A racing drone's nose camera, 14 mm wide and 3.5 g, is held between two of these parts, one against each cheek, so 10,000 are needed a year. Measured from the camera's pivot, where an M2 screw passes through into the cheek, the cage's floor and roof lie 11.5 mm below and above, and each has a slot of 4.58 x 1.58 mm centred on the pivot, the long side running fore and aft; the roof is 1.5 mm thick and the floor 2.5 mm. The pilot sets the tilt by hand, it must stay put in flight, and the part should need no fasteners to floor or roof.

Friction can hold a camera this light, so the part is a flat cheek that the M2 screw pulls against the camera. I rout it from 1.5 mm 7075-T6 sheet, which fits the slots with 0.08 mm of play.

A tab 4.5 mm long at each end enters floor and roof by 1.5 mm, flush with the top of the roof. Beside the tabs the plate has shoulders, 23.04 mm apart over a 23 mm gap. The cage's screws therefore pinch them by 0.04 mm, and the plate doesn't rattle. Circles of 1.1 mm relieve the corners between tab and shoulder, so that the shoulders seat flat despite the cutter's radius.

Two windows of 3.6 x 2 mm save weight above and below the pivot, and leave webs of about 1.5 mm. The plate is plain on both faces, so one piece serves both sides of the camera.

CAD program (OpenSCAD, mm):

```openscad
// Side plate.

$fn = 96;

M2_CLEAR = 2.2;
PLATE_T = 1.5;
POST_H = 23;
SIDE_H = POST_H + 0.04;  // the cage's screws pinch the shoulders
SIDE_OUTLINE = [[-3.2, 4], [-4.2, SIDE_H / 2], [4.2, SIDE_H / 2], [2.5, 4], [4.5, 2]];
SIDE_R = 0.6;
SIDE_WINDOW = [3.6, 2];
SIDE_WINDOW_AT = [-0.3, 7];
TAB_L = 4.5;
RELIEF_D = 1.1;
RELIEF_IN = [0.3, 0.45];

function above_and_below(half) = concat(
    [for (p = half) if (p.y != 0) [p.x, -p.y]],
    [for (i = [len(half) - 1 : -1 : 0]) half[i]]
);

// Arc of radius r that rounds corner b, on the way from a to c
function corner_arc(a, b, c, r) =
    let (
        u = (a - b) / norm(a - b),
        v = (c - b) / norm(c - b),
        half = acos(u * v) / 2,
        centre = b + (u + v) / norm(u + v) * r / sin(half),
        first = b + u * r / tan(half) - centre,
        start = atan2(first.y, first.x),
        sweep = sign(cross(-u, v)) * (180 - 2 * half),
        steps = ceil($fn * abs(sweep) / 360)
    )
    [for (i = [0 : steps])
        let (angle = start + sweep * i / steps)
        centre + r * [cos(angle), sin(angle)]];

module side() {
    points = above_and_below(SIDE_OUTLINE);
    n = len(points);

    // The shoulders' corners stay sharp
    polygon([
        for (i = [0 : n - 1])
            each abs(points[i].y) < POST_H / 2
                ? corner_arc(points[(i + n - 1) % n], points[i], points[(i + 1) % n], SIDE_R)
                : [points[i]]
    ]);
}

module tabs() {
    square([TAB_L, POST_H + 2 * PLATE_T], center = true);
}

module slot(length, d) {
    hull()
        for (x = [-1, 1] * (length - d) / 2)
            translate([x, 0])
                circle(d = d);
}

linear_extrude(height = PLATE_T)
    difference() {
        union() {
            side();
            tabs();
        }

        for (x = [-1, 1], y = [-1, 1])
            translate([x * (TAB_L / 2 + RELIEF_IN[1]), y * (SIDE_H / 2 + RELIEF_IN[0])])
                circle(d = RELIEF_D);

        for (p = above_and_below([SIDE_WINDOW_AT]))
            translate(p)
                slot(SIDE_WINDOW[0], SIDE_WINDOW[1]);

        circle(d = M2_CLEAR);
    }
```
